Each boom of our drone hangs on M4 cap screws that are reached from above, through the wing's top skin. Design the lining between the skin and the front screw's seat, so that rain running into the hole can't get into the wing.

Take the datum at the screw's centre, on top of the metal block it clamps. The block is 16 mm across the span and 14 mm fore and aft, with ribs against its inboard and outboard ends. The skin's inside is about 14.75 mm above the datum and slopes up toward the rear at about 11°. The skin has a 10 mm round hole over the screw. The screw's head is 7 mm across and sits on a sealing washer; a hex key has to reach it in the field.

The lining carries no flight load. It is built in before the top skin goes on. 200 a year.

The job is to keep water out while leaving room for a screw head and a key. A plain tube does it, bonded to the block below and the skin above.

The bore is 10 mm, the same as the hole in the skin, so there is no ledge for the screw to catch on, and the 7 mm head has 1.5 mm all round. The wall is 1.5 mm. That makes the outside 13 mm, which still stands wholly on the 14 mm block and clears the ribs.

The lower end is flat. The upper end is cut to the skin's inner curve, with 0.1 mm left for adhesive, so the tube is about 13 mm tall at the front and 15.6 mm at the rear. Each end has a full ring of glue as wide as the wall.

That sloping, curved end is why it is powder printed in PA12 and not cut from tube. It is left bare for bonding.

The model, in FreeCAD:

```python
"""Front well. X runs across the span, Y to the rear and Z up.
The brief's datum, at the screw's centre on top of the block, is at (0, -35, 6.5) here."""

import math
import FreeCAD as App
import Part
from FreeCAD import Vector

GLUE = 0.1  # bond line
EDGE = 0.6  # half the thickness of a trailing edge
WING_WALL = 1
TIP = 1250
WING = (
    (180, -80, 187, 26.7, 14.3),
    (400, -73, 172, 25.3, 12.4),
    (600, -67, 158, 24, 10.7),
    (800, -61, 144, 22.8, 9),
    (980, -56, 131, 21.7, 7.5),
    (1080, -53, 124, 21, 6.7),
    (1150, -49, 118, 17.5, 6),
    (1205, -36, 110, 12.5, 5.2),
    (1240, -2, 100, 7, 4.4),
    (TIP, 34, 88, 3.6, 3.6),
)
BOOM_X = 415
BOOM_SCREW_YS, WELL_D = (-35, 100), 10
WELL_WALL = 1.5
HARD_POINT_H = 8
HARD_POINT_Z = -1.5


def solve(error, a, b):
    """Where error changes its sign between a and b."""
    below = error(a) < 0
    for _ in range(36):
        middle = (a + b) / 2
        a, b = (middle, b) if (error(middle) < 0) == below else (a, middle)
    return (a + b) / 2


def fair(values, u):
    """A smooth curve along the values, from the first (u = 0) to the last."""
    k = min(max(int(u), 0), len(values) - 2)
    t = u - k
    a, b, c, d = (2 * values[0] - values[1], *values, 2 * values[-1] - values[-2])[k:k + 4]
    return (a * (1 - t) ** 3 + b * (3 * t ** 3 - 6 * t * t + 4) + c * (1 + 3 * t + 3 * t * t - 3 * t ** 3) + d * t ** 3) / 6


def faired(rows, u):
    return [fair(column, u) for column in zip(*rows)]


def row_at(rows, x):
    xs = [row[0] for row in rows]
    return faired(rows, solve(lambda u: fair(xs, u) - x, -0.5, len(rows) - 0.5))


def rise(share, fullness, sharp):
    """A conic from an edge (0) to its crest (1): round at sharp = 0, else it leaves a crease."""
    height = 1 - (1 - min(max(share, 0), 1)) ** fullness
    return (math.sqrt(sharp * sharp + height) - sharp) / (math.sqrt(sharp * sharp + 1) - sharp)


def profile(x, v, nose, tail, crest, start, end, sharp):
    """nose and tail are (y, z); the crest is level from start to end."""
    y = nose[0] + (tail[0] - nose[0]) * (1 - math.cos(math.pi * v)) / 2
    if y < start:
        return Vector(x, y, nose[1] + (crest - nose[1]) * rise((y - nose[0]) / (start - nose[0]), 2.1, sharp[0]))
    return Vector(x, y, tail[1] + (crest - tail[1]) * rise((tail[0] - y) / (tail[0] - end), 2 - sharp[1] / 10, sharp[1]))


def wing_point(x, v, side):
    _, nose, tail, top, bottom = row_at(WING, x)
    crest = nose + (tail - nose) * (0.3 if side > 0 else 0.22)
    return profile(x, v, (nose, 0), (tail, side * EDGE), top if side > 0 else -bottom, crest, crest, (0, 3))


def normal(surface, x, v, side):
    across = surface(x + 0.001, v, side) - surface(x, v, side)
    along = surface(x, min(v + 0.0001, 1), side) - surface(x, max(v - 0.0001, 0), side)
    across.normalize()
    along.normalize()
    out = across.cross(along)
    out.normalize()
    return out * side


def chord(surface, x):
    return surface(x, 0, 1).y, surface(x, 1, 1).y


def spot(surface, x, y, side):
    """The point of a surface over (x, y), and its outward normal."""
    nose, tail = chord(surface, x)
    v = math.acos(min(max(1 - 2 * (y - nose) / (tail - nose), -1), 1)) / math.pi
    return surface(x, v, side), normal(surface, x, v, side)


def level(surface, x, y, side, depth):
    """The height of what lies that deep under a surface."""
    point, out = spot(surface, x, y, side)
    return point.z - depth / out.z


def inset(surface, x, y, side, depth):
    """Where the section at x meets the inside of a shell, that deep under the skin at y."""
    wanted = x
    for _ in range(4):
        point, out = spot(surface, x, y, side)
        point = point - out * depth
        x += wanted - point.x
    return point


def curve(points):
    spline = Part.BSplineCurve()
    spline.interpolate(Points=points, Parameters=[float(k) for k in range(len(points))])
    return spline.toShape()


def ring(first, second):
    """Two curves that run the same way, joined at their ends."""
    return Part.Wire([
        curve(first),
        Part.makeLine(first[-1], second[-1]),
        curve(second[::-1]),
        Part.makeLine(second[0], first[0]),
    ])


def aerofoil(surface, x, depth):
    """The section at x, that deep under the skin, drawn on the YZ plane. It ends where it is 2.5 high."""
    nose, tail = chord(surface, x)
    end = solve(lambda y: level(surface, x, y, 1, depth) - level(surface, x, y, -1, depth) - 2.5, (nose + tail) / 2, tail)
    start = nose + 1.5 * depth + 0.5
    sides = []
    for side in (1, -1):
        ys = [start + (end - start) * (1 - math.cos(math.pi / 2 * k / 24)) for k in range(25)]
        points = [inset(surface, x, y, side, depth) for y in ys]
        points[-1] = Vector(x, end, level(surface, x, end, side, depth))
        sides.append([Vector(0, p.y, p.z) for p in points])
    return Part.Face(ring(*sides[::-1]))


x = BOOM_X
y = BOOM_SCREW_YS[0]
floor = HARD_POINT_Z + HARD_POINT_H
bore = WELL_D

outer = bore / 2 + WELL_WALL
base = Vector(0, y, floor)
well = Part.makeCylinder(outer, 30, base).cut(Part.makeCylinder(bore / 2, 40, base))

section = aerofoil(wing_point, x + outer, WING_WALL + GLUE)
inside = section.extrude(Vector(outer + 1, 0, 0)).fuse(section.extrude(Vector(-outer - 1, 0, 0)))

result = well.common(inside)
Part.show(result)
```
